In a pool robot's drive, a moulded plastic belt pulley must take its torque from a slim motor shaft whose flats would crush the plastic. This part goes between them.

- Shaft: 8 mm diameter, with two flats, 6 mm across. They run from 27.5 to 40 mm from the motor's face, where the shaft ends.
- A fixed housing ends at 27 mm.
- Pulley: its socket will be shaped to suit this part. To leave enough plastic under the teeth, stay within 16.9 mm diameter.
- The pulley's end cap bears on this part at 40 mm, under a screw in the shaft.
- Torque: 1.5 N m rated, 3 N m peak, reversing.
- Wet with chlorinated or salt water all season.
- Must slide onto the shaft by hand.
- Needed: 30,000 a year.

The task is to turn two small flats into a large area for plastic. A hexagon 14 mm across flats does that: its corners, rounded to 1 mm, reach 15.9 mm, inside the limit, and its six faces share the torque.

The hub is 12 mm long, from 28 to 40 mm, so it uses nearly the whole length of the flats and clears the housing by 1 mm. Its bore has 0.1 mm of play, both round and across the flats, to slide on by hand. A 0.4 mm chamfer at the inner end finds the shaft. The thinnest wall, between bore and hexagon, is 2.95 mm.

Stainless steel takes the flats' edge pressure and does not rust away in the water, though sintered steel may pit in chlorine. The section is the same from end to end, which suits pressing from powder: one die makes the hexagon and one core rod the flatted bore, with no draft and no machining. At 30,000 a year that is cheaper than milling hexagons and broaching bores in bar. Tumbling then removes the burrs.

The model, in build123d:

```python
"""Pulley hub. Takes the shaft's two flats in steel, and spreads their torque over a hexagon in the pulley."""

import math
from build123d import *

def oblong(a0, a1, b0, b1, radius=0):
    return [(a0, b0, radius), (a1, b0, radius), (a1, b1, radius), (a0, b1, radius)]


DRAFT = 1.0
EASE = 0.6
PULLEY_X = (168, 179.5, 182.5, 200)
HUB_HEX = 14
MOTOR_X = 140
SHAFT_D = 8
SHAFT_FLAT = 7
GEAR_SHAFT = (40, 12.5, 2)
CUT = Mode.SUBTRACT
PLAN = Plane.XY
Z = Vector(0, 0, 1)


def lean(height, draft=DRAFT):
    return abs(height) * math.tan(math.radians(draft))


def outline(corners, inset=0.0):
    """A wire of lines and arcs through counter-clockwise corners (a, b, radius), moved inward by inset."""
    spots, turns = [Vector(*c[:2]) for c in corners], []
    for k, corner in enumerate(corners):
        come, go = (spots[k] - spots[k - 1]).normalized(), (spots[(k + 1) % len(spots)] - spots[k]).normalized()
        angle = math.atan2(come.cross(go).Z, come.dot(go))
        spot = spots[k] + Z.cross(come + go) * (inset / (1 + come.dot(go)))
        radius = max(corner[2] - inset * math.copysign(1, angle), 0.2) if len(corner) > 2 and corner[2] else 0
        run = radius * math.tan(abs(angle) / 2)
        turns.append((spot - come * run, come, spot + go * run))
    edges = []
    for k, (start, way, end) in enumerate(turns):
        if (end - start).length > 1e-6:
            edges.append(Edge.make_tangent_arc(start, way, end))
        edges.append(Edge.make_line(end, turns[(k + 1) % len(turns)][0]))
    return Wire(edges)


def stack(levels, on=PLAN, smooth=False):
    """A loft through (height, corners, inset) levels."""
    return Solid.make_loft([on.offset(h) * outline(corners, inset) for h, corners, inset in levels], not smooth)


def prism(corners, start, end, draft=0.0, inset=0.0, on=PLAN):
    """An extrusion from start to end that narrows by its draft."""
    if draft:
        return stack([(start, corners, inset), (end, corners, inset + lean(end - start, draft))], on)
    return Solid.extrude(on.offset(start) * Face(outline(corners, inset)), on.z_dir * (end - start))


def post(at, way, d, length, draft=EASE):
    """A boss, or the pin that cores a hole: d across at its root, narrowing along way."""
    root = Plane(origin=at, z_dir=way)
    return Solid.make_cone(d / 2, d / 2 - lean(length, draft), length, root) if draft else Solid.make_cylinder(d / 2, length, root)


def around(count, *shapes, start=0.0):
    return [Rot(0, 0, start + k * 360 / count) * s for k in range(count) for s in shapes]


def flatted(start, end, flats, draft=0.0, play=0.0):
    """The hole for the flatted end of a motor's shaft."""
    return post((0, 0, end), -Z, SHAFT_D + play, end - start, -draft) - around(flats, prism(oblong(SHAFT_FLAT - SHAFT_D / 2 + play / 2, 9, -9, 9), end, start - 1, draft))


def hub_bore(start, end):
    return flatted(start, end, GEAR_SHAFT[2], play=0.1)


start, tip = PULLEY_X[0] - MOTOR_X, GEAR_SHAFT[0]
with BuildPart() as hub:
    with BuildSketch(PLAN.offset(start)):
        RegularPolygon(HUB_HEX / 2, 6, major_radius=False)
        fillet(vertices(), 1)
    extrude(amount=tip - start)
    add(hub_bore(start, tip), mode=CUT)
    chamfer(hub.faces().sort_by(Axis.Z)[0].inner_wires()[0].edges(), 0.4)

result = hub.part
```
